- Catches grease and wear particles that fall from a vertical lift before they land on open wafers below.
- Datum: face of the lift's back plate, z = 0, with x upward from the middle of the rails. The plate is 130 wide and ends at x = -90.
- Sources: two rails at y = ±40 that end at x = -80, and a ball screw 15 mm in front of the face.
- A stop block stands on the plate at x = -64.5, with a foot 40 wide and 15 high, held by two M5 screws at y = ±12. It is 42 deep from foot to front.
- A moving bracket passes in front, its rear face at z = 43.
- Wiped with alcohol in a cleanroom; no paint. No load but its own weight.
- 24 a year.

Nothing loads this part, so I make it from 1 mm stainless sheet, laser cut and folded. It needs no coating that could flake, and it stands the alcohol.

The floor lies 10 mm below the plate's end, as wide as the plate and 41 mm deep. That reaches under rails and screw and leaves 2 mm to the moving bracket. All four sides turn up 12 mm. The corners stay open at the bend reliefs, which is good enough for grease and crumbs but would not hold a thin liquid.

It needs no screws of its own. The back wall runs up as a 40 mm wide tongue under the stop block's foot, with two 5.5 mm holes, and the block's M5 screws clamp it. That sets the block 1 mm further out, where a depth of 42 mm brings its front to z = 43 and it rubs on the moving bracket. So I ask the block's designer to make it 41 mm deep, with the 1 mm taken off at its front and the screw heads sunk as deep as before; that leaves 1 mm to the bracket.

The part in build123d (millimetres):

```python
"""Lift tray. Catches what falls from a lift's screw and rails; its tongue lies under the stop block.

Here x points out from the plate's face, and z up from the floor's underside, which lies at the brief's x = -100.
"""

import itertools
from build123d import *

UP = (0, 0, 1)
DOWN = (0, 0, -1)
REAR = (1, 0, 0)
LEFT = (0, 1, 0)
CLEAR = {2: 2.4, 2.5: 2.9, 3: 3.4, 4: 4.5, 5: 5.5, 6: 6.6, 8: 9, 16: 20}
COUNTERBORE = {3: 6.5, 4: 8, 5: 10, 6: 11, 8: 15}


def pm(half, middle=0):
    return (middle - half, middle + half)


def grid(*values):
    """Every combination of the given x, y and z."""
    return list(itertools.product(*(v if isinstance(v, (tuple, list)) else (v,) for v in values)))


def facing(origin, normal, right):
    return Plane(origin, x_dir=right, z_dir=normal).location


SHEET = 2
SEAT_Z = 1089
TIP_Z = 1105
GUIDE_H = 28
STOP_BLOCK = (15, 40, 41)  # 1 mm less deep than in the brief, to make room for the tongue
STOP_SCREW_Y = pm(12)
LIFT_T = 15
LIFT_SLIDE = (80, 116)
LIFT_DROP = TIP_Z - SEAT_Z - 1
LIFT_STOP_X, LIFT_PLATE_FOOT, LIFT_W = LIFT_SLIDE[0] / 2 + LIFT_DROP + 2 + STOP_BLOCK[0] / 2, -90, 130
LIFT_TRAY_X, LIFT_TRAY_T, LIFT_TRAY_RIM = LIFT_PLATE_FOOT - 10, 1, 12
CUT = Mode.SUBTRACT


def span(size):
    return tuple(sorted(size)) if isinstance(size, tuple) else pm(size / 2)


def sketch_plane(along, at):
    return {"x": (Plane.YZ.offset(at), REAR), "y": (Plane.XZ.offset(-at), LEFT), "z": (Plane.XY.offset(at), UP)}[along]


def draw(sketch, corners):
    """Sketches an outline; a corner's third number is its radius."""
    Polygon(*[c[:2] for c in corners], align=None)
    for c in corners:
        if len(c) > 2 and c[2] > 0:
            fillet(sketch.vertices().sort_by_distance((c[0], c[1], 0))[0], c[2])


def prism(corners, size, along="z", mode=Mode.ADD):
    """Extrudes an outline."""
    start, end = span(size)
    plane, way = sketch_plane(along, start)
    with BuildSketch(plane) as outline:
        draw(outline, corners)
    extrude(outline.sketch, end - start, dir=way, mode=mode)


def pad(x, y, z, r=0, along="z", mode=Mode.ADD):
    """Extrudes a rectangle with corners of radius r."""
    sizes = {"x": x, "y": y, "z": z}
    length = sizes.pop(along)
    (u0, u1), (v0, v1) = map(span, sizes.values())
    prism([(u0, v0, r), (u1, v0, r), (u1, v1, r), (u0, v1, r)], length, along, mode)


def pocket(x, y, z, r=0, along="z"):
    pad(x, y, z, r, along, CUT)


def folded(line, size, along, t=SHEET, bend=1):
    """Sheet bent at a radius of bend thicknesses; the metal lies left of the line."""
    inner, outer = bend * t, (bend + 1) * t
    points = [Vector(*p) for p in line]
    ways = [(b - a).normalized() for a, b in zip(points, points[1:])]
    near, far = [], []
    for p, a, b in zip(points, ways[:1] + ways, ways + ways[-1:]):
        turn = a.cross(b).Z
        q = p + Vector(-a.Y - b.Y, a.X + b.X) * (t / (1 + a.dot(b)))
        radii = (0, 0) if abs(turn) < 1e-6 else (outer, inner) if turn > 0 else (inner, outer)
        near.append((p.X, p.Y, radii[0]))
        far.append((q.X, q.Y, radii[1]))
    prism(near + far[::-1], size, along)


def bent_lip(reach, height, t):
    with BuildPart() as part:
        folded([(-2.5 * t, 0), (0, 0), (0, height)], reach, "y", t)
    return part.part


def edge_flange(middle, out, up, length, height, t=SHEET):
    """Folds a sheet's edge up, with a relief at each end; middle lies on the outer corner of the bend."""
    lip = bent_lip(length, height, t)
    with Locations(facing(middle, up, out)):
        Box(5 * t, length + 5 * t, 2 * t, mode=CUT)
        add(lip)


def bosses(d, points, length, way=UP, mode=Mode.ADD):
    with Locations(*[Plane(p, z_dir=way).location for p in points]):
        Cylinder(d / 2, length, align=(Align.CENTER, Align.CENTER, Align.MIN), mode=mode)


def holes(d, points, depth, way=DOWN):
    bosses(d, points, depth, way, CUT)


def screw_holes(m, points, depth, way=DOWN, sink=0):
    """Clearance holes for screws of size m, counterbored by sink."""
    holes(CLEAR[m], points, depth, way)
    if sink:
        holes(COUNTERBORE[m], points, sink, way)


depth, rim, screws = GUIDE_H + LIFT_T - 2, LIFT_TRAY_RIM, -LIFT_STOP_X - LIFT_TRAY_X
top = screws + STOP_BLOCK[0] / 2
with BuildPart() as part:
    folded([(0, top), (0, 0), (depth, 0), (depth, rim)], LIFT_W, "y", LIFT_TRAY_T)
    for side in pm(1):
        pocket((0, LIFT_TRAY_T), (side * STOP_BLOCK[1] / 2, side * LIFT_W / 2), (rim, top))
        edge_flange((depth / 2, side * LIFT_W / 2, 0), (0, side, 0), UP, depth - 12, rim, LIFT_TRAY_T)
    screw_holes(5, grid(0, STOP_SCREW_Y, screws), LIFT_TRAY_T, REAR)

result = part.part
```
